A drone's stabilised camera, about 40 g with its motors, hangs from this part, which itself hangs on four soft rubber dampers. With the yaw axis as centre and the yaw motor's upper face as z 0, the dampers stand at x ±12, y ±11, each with a 4 mm neck and a groove 1.3 mm wide. The motor is 14 mm in diameter and 7 mm long, and has two M1.6 threads at x ±4.5 and a 3.8 mm hollow shaft that leads pass through. Below, a turning arm carries an upright lug at 10.5 mm radius, on the +y side when the arm is straight. The lug is 2 mm wide at its foot at z -7, narrows upward by 1 degree a side, and its top is at z -1; the arm must stop at 30 degrees each way so that the leads don't wind up. Above z 4 the space belongs to the damper mount. We need 30,000 a year.

The dampers' grooves set the plate's thickness at 1.3 mm. A plate that thin should be stiff, or it adds its own spring to the dampers, so I mould it in PA6-GF30.

It measures 32 x 30 mm over the damper holes and is waisted to about 22 mm at the motor, where nothing needs more. A rim 1 mm deep centres the motor, and two screws hold it through the plate. The middle hole is 4.4 mm, wider than the hollow shaft, so the leads don't rub on its edge.

For the stop, 2.2 mm pegs hang 3 mm down and overlap the lug by 2 mm. They stand 6.9 mm to each side and 7.9 mm along from the axis, where the lug meets them at 30°. One pair would do. I put a pair at each end, so the part can't be fitted the wrong way round. Their roots have R0.4.

The part in build123d (millimetres):

```python
"""Gimbal carrier, drawn where it sits in the drone: the yaw axis is at x 0, y -72, and the yaw motor's upper face, the brief's z 0, is at z 61.6."""

import math
from functools import cache
from build123d import *

WALL = 1.3
THIN = 1.1
DRAFT = 1.0
ROOT = 0.4
SIDES = (1, -1)
YAW_Y = -72
YAW_PAD_Z = 53.2
BRACKET = 1.4
GIMBAL_MOTOR_D, GIMBAL_MOTOR_L, GIMBAL_BORE, GIMBAL_SCREWS = 14, 7, 3.8, 4.5
YAW_STOP, YAW_STOP_R, YAW_LUG, YAW_PEG = 30, 10.5, (2, 3.6, 6), (2.2, 3)  # the arm's lug plays between two pegs of the carrier, so that the leads cannot be wound up
CARRIER_Z = YAW_PAD_Z + BRACKET + GIMBAL_MOTOR_L
DAMPERS = [(s * 12, y) for y in (-83, -61) for s in SIDES]
DAMPER_NECK = 4


def spot(u, v, w, along="z"):
    """A point of a sketch across an axis: (x, y) across z, (y, z) across x, (x, z) across y."""
    return Vector({"z": (u, v, w), "x": (w, u, v), "y": (u, w, v)}[along])


def both(half):
    """A whole outline from its +u half."""
    return [*half, *((-p[0], *p[1:]) for p in reversed(half) if p[0])]


def polar(r, degrees):
    return r * math.cos(math.radians(degrees)), r * math.sin(math.radians(degrees))


def outline(points, w, along="z"):
    """A closed wire with rounded corners."""
    at, corners = [spot(p[0], p[1], w, along) for p in points], []
    for k, p in enumerate(points):
        a, b = (at[k - 1] - at[k]).normalized(), (at[(k + 1) % len(at)] - at[k]).normalized()
        r, half = p[2] if len(p) > 2 else 0, math.radians(a.get_angle(b)) / 2
        corners.append([at[k] + a * (r / math.tan(half)), at[k] + (a + b).normalized() * (r / math.sin(half) - r), at[k] + b * (r / math.tan(half))] if r else [at[k]])
    edges = []
    for corner, following in zip(corners, corners[1:] + corners[:1]):
        if len(corner) > 1:
            edges.append(Edge.make_three_point_arc(*corner))
        edges.append(Edge.make_line(corner[-1], following[0]))
    return Wire(edges)


def taper(w0, w1, draft):
    return abs(w1 - w0) * math.tan(math.radians(draft))


def peg(u, v, d, w0, w1, draft=0, along="z"):
    """A round boss or core pin of diameter d at w0."""
    base = Plane(spot(u, v, w0, along), z_dir=spot(0, 0, w1 - w0, along).normalized())
    return Solid.make_cone(d / 2, d / 2 - taper(w0, w1, draft), abs(w1 - w0), base) if draft else Solid.make_cylinder(d / 2, abs(w1 - w0), base)


def creases(form, inward=False):
    """The edges at which two faces meet sharply: the outside corners, or the inside ones."""
    seen, found = {}, []
    for face in form.faces():
        for edge in face.edges():
            normal = face.normal_at(edge @ 0.5)
            other = seen.setdefault(edge, normal)
            if normal.get_angle(other) > 45 and (normal.cross(other).dot(edge % 0.5) < 0) == inward:
                found.append(edge)
    return found


def rounded(points, mode=Mode.ADD):
    """In a sketch: a polygon whose corners (u, v, radius) are rounded."""
    face = Face(outline(points, 0))
    add(face if face.normal_at().Z > 0 else -face, mode=mode)


def level(z):
    return Plane.XY.offset(z)


def cut(*tools):
    add(list(tools), mode=Mode.SUBTRACT)


def motor_holes(u, v, w0, w1, along):
    """Clearance for a gimbal motor's two M1.6 screws and for the lead through its shaft."""
    return [peg(u, v, GIMBAL_BORE + 0.6, w0, w1, 0, along), *(peg(u + s * GIMBAL_SCREWS, v, 1.8, w0, w1, 0, along) for s in SIDES)]


@cache
def make_gimbal_carrier():
    x, (front, rear) = DAMPERS[0][0], (DAMPERS[0][1], DAMPERS[2][1])
    reach = (YAW_LUG[0] + YAW_PEG[0]) / 2 - taper(0, GIMBAL_MOTOR_L, DRAFT)
    along, across = polar(YAW_STOP_R, YAW_STOP + math.degrees(math.asin(reach / YAW_STOP_R)))
    with BuildPart() as carrier:
        with BuildSketch(level(CARRIER_Z)):
            rounded(both([(x + 4, front - 4, 3.9), (x + 4, front + 3.5, 3), (9, YAW_Y, 5), (x + 4, rear - 3.5, 3), (x + 4, rear + 4, 3.9)]))
        extrude(amount=WALL)
        with BuildSketch(level(CARRIER_Z)):  # the yaw's stop pegs, fore and aft so that the carrier fits either way round
            with Locations((0, YAW_Y)), GridLocations(2 * across, 2 * along, 2, 2):
                Circle(YAW_PEG[0] / 2)
        extrude(amount=-YAW_PEG[1], taper=DRAFT)
        fillet(creases(carrier.part, inward=True), ROOT)
        with BuildSketch(level(CARRIER_Z + 0.1)):  # the rim that centres the yaw motor
            with Locations((0, YAW_Y)):
                Circle(GIMBAL_MOTOR_D / 2 + 0.1 + THIN)
                Circle(GIMBAL_MOTOR_D / 2 + 0.1, mode=Mode.SUBTRACT)
        extrude(amount=-THIN)
        cut(*motor_holes(0, YAW_Y, CARRIER_Z - 1, CARRIER_Z + 2, "z"))
        with Locations(level(CARRIER_Z)), Locations(*DAMPERS):
            Hole(DAMPER_NECK / 2)
    return carrier.part


result = make_gimbal_carrier()
```
